Pressed by a thumb, this sliding bush frees a tap; let go, it grips the tap's 10 mm shank with three 3 mm balls. It slides in a body whose 14.5 mm guide lands run from 6.5 to 11.1 and from 18.6 to the nose face at 20.5, measured forward from the chuck face. Between them a cone narrows forward at 8 degrees a side, from 16.5 mm across at 12.8 to 15.5 at 16.4. It must release the balls after 3 mm of inward travel. A snap ring of 0.8 mm wire, closed to 14.5 mm to get in, opens behind the 18.6 shoulder and keeps the bush from coming out. A coil spring, 12.5 mm outside, stands on a seat at 5 and should be about 8.6 long at rest. The tap passes through with little play. Nothing may reach past 28. Output is 3,000 a year.

The bush slides, guides the tap and carries loaded balls, so it is turned from 16MnCr5, case-hardened all over and ground. The stem is 14.47 mm, with 0.03 of play in the lands. The bore is 10.02 mm and guides the tap over 11 mm.

The ball holes, 3.1 mm wide, are milled from outside with round floors. Each floor opens into the bore by only 2.7 mm, so a 3 mm ball can't drop through. Resting there, it reaches 7.2 mm from the axis and passes the 7.25 mm guide during assembly.

The flange's underside at 23.5 meets the nose after exactly 3 mm, while the rear end is still 0.3 mm clear of the guide's floor. The snap ring's groove is 12.7 mm at the root, because the closed ring is 12.9 mm inside. A 12.8 mm cup at the rear takes the coil spring up to 13.6.

The model, in OpenSCAD:

```openscad
// Release bush.

$fn = 96;
eps = 0.01;

EDGE = 0.3;
TAP_D = 10.02;
// grinding reliefs
RELIEF_W = 0.8;
RELIEF_DEPTH = 0.2;
GUIDE_D = 14.5;
SHOULDER_Z = 18.6;  // stops an empty bush by its stop ring
BUSH_END = 25;
FLANGE_D = 18.3;
FLANGE_Z = 23.5;
MOUTH_EDGE = 0.4;
STEM_D = GUIDE_D - 0.03;
BUSH_Z = 9.8;
CUP_D = 12.8;
CUP_Z = 13.6;
LOCKS = 3;
LOCK_D = 3;
LOCK_Z = 15.7;
LOCK_HOLE_D = 3.1;
LOCK_AT = 5.7;  // a ball on the round floor of its hole passes the body's guide, and can't fall into the bore
LOCK_SEAT = LOCK_AT + (LOCK_HOLE_D - LOCK_D) / 2;  // the centre of that floor
STOP_WIRE = 0.8;
STOP_GROOVE_D = 12.7;
STOP_GROOVE_W = 0.9;
STOP_GROOVE_Z = SHOULDER_Z - STOP_WIRE;

relief_d = STEM_D - 2 * RELIEF_DEPTH;
relief_z = FLANGE_Z - RELIEF_W;
groove_end = STOP_GROOVE_Z + STOP_GROOVE_W;

// Half section of a turned piece, from [diameter, z] corners.
module outline(corners) {
    polygon([for (c = corners) [c[0] / 2, c[1]]]);
}

// round-bottomed, along X
module hole() {
    translate([LOCK_SEAT, 0, LOCK_Z])
        rotate([0, 90, 0])
            rotate_extrude()
                intersection() {
                    hull() {
                        circle(d = LOCK_HOLE_D);
                        translate([0, LOCK_D]) circle(d = LOCK_HOLE_D);
                    }
                    translate([0, -LOCK_HOLE_D])
                        square([LOCK_HOLE_D, LOCK_D + 2 * LOCK_HOLE_D]);
                }
}

module bush() {
    difference() {
        rotate_extrude()
            outline([
                [CUP_D, BUSH_Z],
                [STEM_D - 2 * EDGE, BUSH_Z], [STEM_D, BUSH_Z + EDGE],
                [STEM_D, STOP_GROOVE_Z], [STOP_GROOVE_D, STOP_GROOVE_Z],
                [STOP_GROOVE_D, groove_end], [STEM_D, groove_end],
                [STEM_D, relief_z], [relief_d, relief_z],
                [relief_d, FLANGE_Z], [FLANGE_D, FLANGE_Z],
                [FLANGE_D, BUSH_END - EDGE], [FLANGE_D - 2 * EDGE, BUSH_END],
                [TAP_D + 2 * MOUTH_EDGE, BUSH_END], [TAP_D, BUSH_END - MOUTH_EDGE],
                [TAP_D, CUP_Z], [CUP_D, CUP_Z]
            ]);
        for (i = [0 : LOCKS - 1])
            rotate([0, 0, i * 360 / LOCKS]) hole();
    }
}

bush();
```
